Two upright side plates carry the vertical slide of a palletizing robot, and their rear edges need holding at a fixed distance. The plates are steel, 12 mm thick, with inner faces 344 mm apart. Take x backward from the waist axis and z up from the frame's floor. The slide's rail beds end at x = 405 and the plates' rear edges stand at x = 437; stay between these. In height you have from z = 70 to z = 200.

When the arm swings hard, 1.45 kN acts sideways at the tool. The linkage turns that into about 7 kN sideways at the slide, which the plates must not follow. The frame is machined afterwards. One per robot, 60 robots a year.

This is a bar across the frame, 344 mm long, bevelled at its ends and welded to both plates. The space from front to back is 32 mm, so a 30 mm thickness fits with 2 mm free behind the rail beds and its rear face flush with the plates' edges.

As a strut it is hardly loaded: 7,000 N over 30 × 50 mm is 5 MPa. The 50 mm height is there for the corners. It gives each end a long weld and makes the joint stiff when the plates try to lean over together.

Flat bar in S355, sawn to length, is nearly enough, but square ends would leave no room for the long weld. At the rear the faces are flush, so a fillet has no seat; at the front the rail beds lie against the plates only 2 mm away, so no bead may go there. So the rear upright edge of each end has a bevel of 8 mm at 45°, to be filled over the full 50 mm; fillets along top and bottom do the rest. The other 22 mm of each end stay square and meet the plate. Holes or other shaping would add cost without a use. The length is the one size that matters, since it sets the distance between the plates as they are welded.

The model, in build123d:

```python
"""Frame tie. The origin is the middle of its top face, which lies at x = 422, z = 145 in the frame; y runs across the frame, and the bar hangs down from z = 0."""

import math
from functools import cache
from build123d import *

FRAME_INSIDE = 172
TIE = (30, 50)
TIE_BEVEL = 8  # at 45 degrees, for the weld at the plates' rear edges


def box(x0, x1, y0, y1, r=0):
    return [(x0, y0, r), (x1, y0, r), (x1, y1, r), (x0, y1, r)]


def centred(dx, dy, r=0):
    return box(-dx / 2, dx / 2, -dy / 2, dy / 2, r)


def discs_of(corners):
    """The circles that round the corners (x, y, radius); a right turn has a negative radius."""
    discs = []
    for before, (x, y, *r), after in zip([corners[-1], *corners], corners, [*corners[1:], corners[0]]):
        if not r or not r[0]:
            discs.append((x, y, 0))
            continue
        a, b = Vector(x - before[0], y - before[1]).normalized(), Vector(after[0] - x, after[1] - y).normalized()
        centre = Vector(x, y) + (b - a) * (r[0] / abs(a.cross(b).Z))
        discs.append((centre.X, centre.Y, math.copysign(r[0], a.cross(b).Z)))
    return discs


def tangents(discs):
    """The straights of a string laid anticlockwise round the circles: start, end and heading of each."""
    lines = []
    for (x0, y0, r0), (x1, y1, r1) in zip(discs, discs[1:]):
        heading = math.atan2(y1 - y0, x1 - x0) + math.asin((r0 - r1) / math.hypot(x1 - x0, y1 - y0))
        out = Vector(math.sin(heading), -math.cos(heading))
        lines.append((Vector(x0, y0) + out * r0, Vector(x1, y1) + out * r1, heading))
    return lines


def string(discs):
    edges, lines = [], tangents(discs)
    for k, (start, end, heading) in enumerate(lines):
        if (end - start).length > 1e-6:
            edges.append(Edge.make_line(start, end))
        if k + 1 < len(lines) and (lines[k + 1][0] - end).length > 1e-6:
            edges.append(Edge.make_tangent_arc(end, (math.cos(heading), math.sin(heading), 0), lines[k + 1][0]))
    return edges


def face_of(edges, plane):
    face = Face(Wire(edges))
    return plane * (face if face.normal_at().Z > 0 else -face)


def wrap(discs, plane=Plane.XY):
    """The face inside a closed string round the circles (x, y, radius)."""
    edges = string([*discs, *discs[:2]])
    return face_of(edges[:len(edges) - len(string(discs[:2]))], plane)


def outline(corners, plane=Plane.XY):
    return wrap(discs_of(corners), plane)


@cache
def make_frame_tie():
    with BuildPart() as tie:
        extrude(outline(centred(TIE[0], 2 * FRAME_INSIDE)), -TIE[1])
        chamfer(tie.edges().filter_by(Axis.Z).group_by(Axis.X)[-1], TIE_BEVEL)  # the two rear upright edges
    return tie.part


result = make_frame_tie()
```
